- Carries a soldering head along a beam and connects it to guides and drive belt.
- Datum: head centre x = 0, beam's front face y = 0, guide blocks' top z = 0.
- Four guide blocks, 57 × 34, centred at x ±29.5, y 21.5 and 79; M4 holes on a 26 square.
- Head bracket stands on top at y -13.5 to -3.5: three M4 screws at x 0 and ±20, two 4 mm dowels at x ±32.
- The way out of the beam is a slot from z -1.5 to 7.
- Belt clamp hangs below at y 96.5 to 113.8, 38 long: M3 screws at x ±14, y 108 and x ±9, y 101.5. A sensor flag hangs at y 50, M3 at x ±7.
- The beam's rear wall starts at y 115.
- An 18 mm cable loom stands upright at y 50. At the end of travel its axis is 28 from the head's centre line.
- Load: 10.6 kg, centred up to 50 ahead of the bracket.

The slot is 8.5 mm high, so a 6 mm plate passes with 1.5 mm below and 1 mm above. All heads over the guides and clamp are sunk to stay within that height. It is milled from 6061 and anodised.

The body is 116 mm wide, to the outer ends of the guide blocks. A tongue 86 mm wide carries the bracket, and a 42 mm tail reaches back over the belt clamp, ending 1.2 mm from the wall.

Notches 21 mm wide leave a waist of 32 mm at y 50. They let the upright loom stand inside the plate's outline at the end of travel, which saves stroke.

The weakest section is the waist, at the flag's screw holes. The load's moment about the front rail, 104 N × 85 mm, has fallen by half there: 4,450 N mm / 127 mm³ = 35 MPa. Reamed holes take the dowels that locate the bracket, so it comes off and returns to the same place.

CAD program (CadQuery, mm):

```python
"""X carriage."""

import cadquery as cq

CLEARANCE = {3: 3.4, 4: 4.5, 5: 5.5, 8: 9}
COUNTERBORE = {3: (6, 3), 4: (8, 4.2), 5: (9.5, 6), 8: (14, 8.2)}
THIN = 1.5
DOWEL_D = 4
CLAMP_L = 38
CLAMP_FOOT = 1.2
CLAMP_TOP = 18.5
STRAP_Z = 13.5
STRAP_SCREWS = (-9, 9)
GUIDES = {  # rail width, rail height, hole pitch, screw, seat; block width, length, top, holes across and along, thread depth
    15: (15, 12.5, 60, 4, 7.2, 34, 57, 24, (26, 26), 6),  # EGH15CA on EGR15U
    12: (12, 8, 25, 3, 3.5, 27, 34.7, 13, (20, 15), 3.5),  # MGN12C
    9: (9, 6.5, 20, 3, 3, 20, 29, 10, (15, 10), 3),  # MGN9C
}
FLAG_SCREWS = (-7, 7)
MODULE_W = 120
CARRIAGE_T = 6
UPRIGHT_Y = 40
BEAM_Y = UPRIGHT_Y + THIN
BEAM_WALL = 3
BEAM_REAR = 5
X_RAIL_Y = (21.5, 79)
X_BLOCK_X = 29.5
X_LANE = 50
X_CARRIAGE_HALF = 58
X_TONGUE_HALF = 43
X_WAIST_HALF, X_NOTCH = 16, 21  # the loom stands in these notches
DRIVE_WALL_Y = MODULE_W - BEAM_REAR
X_CLAMP_Y, X_CLAMP_SCREWS = (DRIVE_WALL_Y - CLAMP_TOP, DRIVE_WALL_Y - CLAMP_FOOT), [(x, 108) for x in (-14, 14)]
HEAD_Y = 18
BACK_T = 10
BRACKET_T = 10
TONGUE_SCREW_X = (-20, 0, 20)
TONGUE_DOWEL_X = (-32, 32)


def grid(a, b):
    """The corners of a rectangle a x b about the origin."""
    return [(i * a / 2, j * b / 2) for i in (-1, 1) for j in (-1, 1)]


def about(size, middle=0):
    return (middle - size / 2, middle + size / 2)


def both_sides(half):
    """A symmetric outline from its right half."""
    return half + [(-p[0], *p[1:]) for p in reversed(half)]


X_STRAP_SCREWS = [(x, DRIVE_WALL_Y - STRAP_Z) for x in STRAP_SCREWS]


def block_screws(size, middles):
    return [(x + u, y + v) for x, y in middles for u, v in grid(*GUIDES[size][8])]


X_BLOCKS = [(x, y) for x in (-X_BLOCK_X, X_BLOCK_X) for y in X_RAIL_Y]
TONGUE_Y, X_BLOCK_SEAT = HEAD_Y + BACK_T - BEAM_Y, (8, 2.5)

front, rear, tail, (near, far) = BEAM_WALL + 1.5, X_CLAMP_Y[0] + 1, CLAMP_L / 2 + 2, about(X_NOTCH, X_LANE)
# corners (x, y, radius)
half = [(X_TONGUE_HALF, TONGUE_Y, 1), (X_TONGUE_HALF, front, 3.5), (X_CARRIAGE_HALF, front, 2), (X_CARRIAGE_HALF, near, 2), (X_WAIST_HALF, near, 3.5), (X_WAIST_HALF, far, 3.5),
        (X_CARRIAGE_HALF, far, 2), (X_CARRIAGE_HALF, rear, 2), (tail, rear, 6), (tail, X_CLAMP_Y[1], 2)]
corners = both_sides(half)

plate = cq.Workplane("XY").polyline([(x, y) for x, y, radius in corners]).close().extrude(CARRIAGE_T)
for x, y, radius in corners:
    plate = plate.edges("|Z").edges(cq.selectors.NearestToPointSelector((x, y, CARRIAGE_T / 2))).fillet(radius)

result = (
    plate.faces(">Z").workplane(origin=(0, 0, CARRIAGE_T))
    .pushPoints(block_screws(15, X_BLOCKS))
    .cboreHole(CLEARANCE[4], *X_BLOCK_SEAT)
    .pushPoints(X_CLAMP_SCREWS + X_STRAP_SCREWS + [(x, X_LANE) for x in FLAG_SCREWS])
    .cboreHole(CLEARANCE[3], *COUNTERBORE[3])
    .pushPoints([(x, TONGUE_Y + BRACKET_T / 2) for x in TONGUE_DOWEL_X])
    .cskHole(DOWEL_D, DOWEL_D + 0.6, 90)
    .pushPoints([(x, TONGUE_Y + BRACKET_T / 2) for x in TONGUE_SCREW_X])
    .hole(CLEARANCE[4])
)
```
